- This part closes the worktop of a washing tank at its right end, where it is also the roof over the switchgear. Dripping loads pass above.
- Datum: middle of the machine, shop floor. The worktop ends 1825 mm to the right, is 2400 mm wide and has its top at 2090 mm.
- Tank lip: 2066 mm up, reaching 1249 mm to the right. Its outer 8 mm are for this part; the rest belongs to the lids, whose recess is 2036 mm wide.
- Two frame rails carry the top at 2088 mm: one from 1325 to 1385 mm, one from 1738.5 to 1798.5 mm to the right.
- End panels: faces at 1800 mm, upper edges 2050 mm up, 25 mm of lift needed.
- The front and rear tops are 182 mm deep. Their 2 mm skirts run through to the corners.
- A 35 kg lid may be stood on it, on its 954 mm edge.
- Twelve needed yearly.

Water must not reach the switchgear from above, so the top is a single sheet without holes or joints of its own, 584 mm deep from the outer edge to the lid recess. It is 2 mm stainless 304, laser cut, folded, and welded to its neighbours.

The longest free span is 353.5 mm, between the two rails. A lid stood there gives about 48 MPa (343 N x 353.5 / 4 on 954 x 2 mm), so the sheet needs no ribs.

At the inner edge a 24 mm upstand, 2036 mm long, stands on the tank's lip and walls off the recess. At the outer edge a 60 mm skirt hangs 20 mm lower than the panels' upper edges and carries drips past them. Its 22 mm return leaves a 3 mm gap to the panels.

The skirt is 2396 mm long, to fit between the front and rear skirts. Both mitres lie at about 73° to the outer edge, since they join this deep top to tops of only 182 mm.

The model, in FreeCAD:

```python
"""Right rim. The origin is the middle of the worktop's right edge, 1825 to the right of the machine's middle and 2090 above the floor; X runs along the edge to the rear, Y inward to the tank, Z up."""

import FreeCAD as App
import Part
from FreeCAD import Vector
import math

LENGTH, WIDTH, HEIGHT = 3650, 2400, 2090
OVERHANG = 25
RAIL = (80, 120, 3)
GIRDER = (60, 120, 4)
BEARER = (40, 80, 3)  # their open ends take the bars by which the tank is craned in
BASE_Z = 120
BASE_TOP = BASE_Z + RAIL[1]
RIM_SHEET, RIM_SKIRT, RIM_RETURN = 2, 60, OVERHANG - 3  # the rim is set on 4.5 mm gauge strips in the panels' slot, and tacked to the top rails
TANK_L, TANK_W, TANK_H, TANK_SHEET = 2800, 1900, 1623, 3
TANK_X = -195
FLOOR_Z = BASE_TOP + GIRDER[1] + BEARER[1] + TANK_SHEET
LEDGE, END_LEDGE, LEDGE_LAND = 76, 44, 8  # the tank's lip at the long walls, where the lids overlap it by 60, and at the ends; the rim's share of it
LEDGE_Z = FLOOR_Z + TANK_H


def about(size, middle=0):
    return middle - size / 2, middle + size / 2


def block(x, y, z):
    """A box between two values on each axis."""
    return Part.makeBox(x[1] - x[0], y[1] - y[0], z[1] - z[0], Vector(x[0], y[0], z[0]))


def prism(points, start, end):
    outline = Part.makePolygon([Vector(x, y, start) for x, y in points + points[:1]])
    return Part.Face(outline).extrude(Vector(0, 0, end - start))


def folded(points, sheet, start, end):
    """Folded sheet along X, with square bends to the left: it lies left of the line through the (y, z) points, and each inside radius is one thickness."""
    line = [Vector(start, y, z) for y, z in points]
    ways = [(b - a).normalize() for a, b in zip(line, line[1:])]
    lefts = [Vector(0, -w.z, w.y) for w in (ways[0], *ways, ways[-1])]
    other = [p + (a + b) * (sheet / (1 + a.dot(b))) for p, a, b in zip(line, lefts, lefts[1:])]
    corners = line + other[::-1]
    bends = len(line) - 2
    radii = [0] + [2 * sheet] * bends + [0, 0] + [sheet] * bends + [0]

    edges = []
    last = corners[-1]
    for k, (corner, radius) in enumerate(zip(corners, radii)):
        if radius:
            back = (corners[k - 1] - corner).normalize()
            ahead = (corners[k + 1] - corner).normalize()
            first = corner + back * radius
            middle = corner + (back + ahead) * (radius * (1 - math.sqrt(0.5)))
            final = corner + ahead * radius
            edges.append(Part.LineSegment(last, first).toShape())
            edges.append(Part.Arc(first, middle, final).toShape())
            last = final
        else:
            edges.append(Part.LineSegment(last, corner).toShape())
            last = corner
    return Part.Face(Part.Wire(edges)).extrude(Vector(end - start, 0, 0))


WELL_X, WELL_Y = TANK_L / 2 + END_LEDGE - LEDGE_LAND, TANK_W / 2 + LEDGE - LEDGE_LAND
length = WIDTH
deep = LENGTH / 2 - WELL_X - TANK_X
well = about(2 * WELL_Y)

bend, end = 2 * RIM_SHEET, length / 2
part = folded([(deep, LEDGE_Z - HEIGHT), (deep, 0), (0, 0), (0, -RIM_SKIRT), (RIM_RETURN, -RIM_SKIRT)], RIM_SHEET, -end, end)
mitres = [(bend - end, -1), (end - bend, -1), (end - bend, bend), (well[1] + bend, deep - bend), (well[1], deep - bend), (well[1], deep + 1),
          (well[0], deep + 1), (well[0], deep - bend), (well[0] - bend, deep - bend), (bend - end, bend)]
part = part.common(prism(mitres, -RIM_SKIRT - 1, 1))
part = part.fuse(block(about(length - 2 * RIM_SHEET), (0, RIM_SHEET), (bend - RIM_SKIRT, -bend)))  # the skirts meet at the corners

result = part.removeSplitter()
Part.show(result)
```
